People's legs meet this part first: the front band of a sliding bumper on a slow indoor vehicle. Distances are from the steering axis on the centreline, heights from the floor.

- It joins two brackets whose outer faces are 332 mm to each side. Each has two holes for M8 screws, 34 and 79 mm behind the axis, 96 high.
- When hit, bumper and band slide back 310 mm. The steered wheels sweep a circle of 141 mm radius and must not be touched.
- Behind the brackets the band's ends slide between walls 354 mm to each side and under an edge at 161 mm.
- The springs behind it push back with up to 95 N in all.
- It should give a little, have no sharp front and survive daily knocks. Floor joints must not catch it.

200 a year are needed.

Pushed fully home, the nose must still clear the wheels: 310 + 141 = 451 mm ahead of the axis. I put its inner face at 457 and its outer face at 465. The nose has a 160 mm radius, so in the pushed position it lies almost concentric with the wheels' circle. From there the sides run back at 33 degrees and blend into straight ends.

The material is polypropylene, 8 mm thick and 124 high. It yields to a shin and doesn't dent. If half of the 95 N bent one side over its full 340 mm, that would be 16 N m on 1,323 mm³, or 12 MPa, well within what PP takes.

The band stands between 34 and 158 mm high, which leaves 3 mm under the edge. A mould this size makes no sense for 200 a year, so a laser-cut strip is heated and bent over a form. Each end has two 9 mm holes.

CAD program (CadQuery, mm):

```python
"""Bumper band. x runs rearward, with the steering axis at x = -720; z = 0 is the band's mid-height, 96 above the floor."""

from math import radians, sin, tan
import cadquery as cq

CLEAR = {3: 3.4, 4: 4.5, 5: 5.5, 6: 6.6, 8: 9, 10: 11, 12: 13.5}  # ISO 273
BAND_NOSE, BAND_R, BAND_SPLAY, BAND_KNEE_R, BAND_Y, BAND_END, BAND_T, BAND_H = -1185, 160, 33, 300, 340, -611, 8, 124
BAND_SCREW_XS = (-641, -686)


def outline(inset):
    """The solid nose shape within the band's outer face, drawn in by an inset."""
    splay = radians(BAND_SPLAY)
    y = BAND_Y - inset
    apex = BAND_NOSE + BAND_R - (BAND_R - inset) / sin(splay)
    knee = apex + y / tan(splay)
    return (
        cq.Workplane("XY")
        .polyline([(BAND_END, y), (knee, y), (apex, 0), (knee, -y), (BAND_END, -y)])
        .close()
        .extrude(BAND_H / 2, both=True)
        .edges("|Z and (not <X) and (not >X)")
        .fillet(BAND_KNEE_R + BAND_T - inset)
        .edges("|Z and <X")
        .fillet(BAND_R - inset)
    )


def make_bumper_band():
    screws = (
        cq.Workplane("XZ")
        .pushPoints([(x, 0) for x in BAND_SCREW_XS])
        .circle(CLEAR[8] / 2)
        .extrude(BAND_Y, both=True)
    )
    return outline(0).cut(outline(BAND_T)).cut(screws)


result = make_bumper_band()
```
